A rod links the two roller arms of a harvester head so that they close together. Each end of the rod needs a renewable bearing.
- Datum: the eye's axis and one face of the rod.
- The eye is bored 32 mm through 19.05 mm of steel.
- The pin is hard, 24.9 mm, and needs 0.1 mm to run in.
- A grease nipple's hole enters the eye from one side, at mid-thickness.
- The pin rocks through about 60° under up to 52 kN.
- Plates lie close to both faces, so nothing may stand out.
- Grit and water; greased daily.
- 120 a year.

At 52 kN the pressure is 52,000 / (25 × 19.05) = 109 MPa, and the motion is slow. That suits a greased steel bush better than soft bronze, so I turn this one from tempered 42CrMo4.

It is 32.08 mm outside, 0.08 mm over the eye's bore, and is held by the press fit alone. Pressing squeezes the bore, so I make it 25.06 mm and let it close to about 25 mm. This leaves the running clearance without reaming a hard part in place.

The length is exactly the rod's 19.05 mm, so both ends finish flush. One 4 mm hole at mid-length lines up with the nipple and leads grease to the pin. Chamfers of 0.8 mm start the sleeve in the eye and the pin in the sleeve.

CAD program (build123d, mm):

```python
"""Tie sleeve."""

import math
from functools import cache
from build123d import *

T19 = 19.05
LEAD = 0.8
PRESS = 0.08
CLOSURE = 0.06  # a sleeve is bored so much larger, and closes to its size when it is pressed in
SMALL = (25, 38, 26, 56, 38)
TIE_BORE = 32


def outline(points):
    """A face in XY with straight sides, rounded corners and arcs."""
    flat = []
    for i, p in enumerate(points):
        if p[0] == "via" or len(p) == 2:
            flat.append(p)
            continue
        here = Vector(*p[:2])
        back, on = ((Vector(*q[:2]) - here).normalized() for q in (points[i - 1], points[(i + 1) % len(points)]))
        half = math.radians(back.get_angle(on)) / 2
        ends = [here + way * (p[2] / math.tan(half)) for way in (back, on)]
        middle = here + (back + on).normalized() * (p[2] / math.sin(half) - p[2])
        flat += [(ends[0].X, ends[0].Y), ("via", middle.X, middle.Y), (ends[1].X, ends[1].Y)]
    edges = []
    for i, p in enumerate(flat):
        q = flat[(i + 1) % len(flat)]
        if q[0] == "via":
            edges.append(Edge.make_three_point_arc(p, q[1:], flat[(i + 2) % len(flat)]))
        elif p[0] != "via" and math.dist(p, q) > 1e-6:
            edges.append(Edge.make_line(p, q))
    face = Face(Wire(edges))
    return face if face.normal_at().Z > 0 else -face


def box(x0, x1, y0, y1, r=0):
    return [(*p, r) if r else p for p in ((x0, y0), (x1, y0), (x1, y1), (x0, y1))]


def spin(points, on=Plane.XY, mode=Mode.ADD, angle=360):
    """Revolves a half section of (radius, height) about the plane's normal."""
    revolve(on.location * (Plane.XZ * outline(points)), Axis(on.origin, on.z_dir), angle, mode=mode)


def rod(d, z0, z1, on=Plane.XY, mode=Mode.ADD):
    spin(box(0, d / 2, z0, z1), on, mode)


def ring(outer, inner, z0, z1, c=LEAD):
    """The half section of a ring with broken edges."""
    a, b = inner / 2, outer / 2
    return [(a + c, z0), (b - c, z0), (b, z0 + c), (b, z1 - c), (b - c, z1), (a + c, z1), (a, z1 - c), (a, z0 + c)]


def facing(at, normal, x=None):
    return Plane(origin=at, z_dir=normal, x_dir=x)


def bush(outer, inner, long):
    with BuildPart() as p:
        spin(ring(outer, inner, 0, long))
    return p.part


@cache
def make_tie_sleeve():
    with BuildPart() as p:
        add(bush(TIE_BORE + PRESS, SMALL[0] + CLOSURE, T19))
        rod(4, 0, TIE_BORE, facing((0, 0, T19 / 2), (1, 0, 0)), Mode.SUBTRACT)
    return p.part


result = make_tie_sleeve()
```
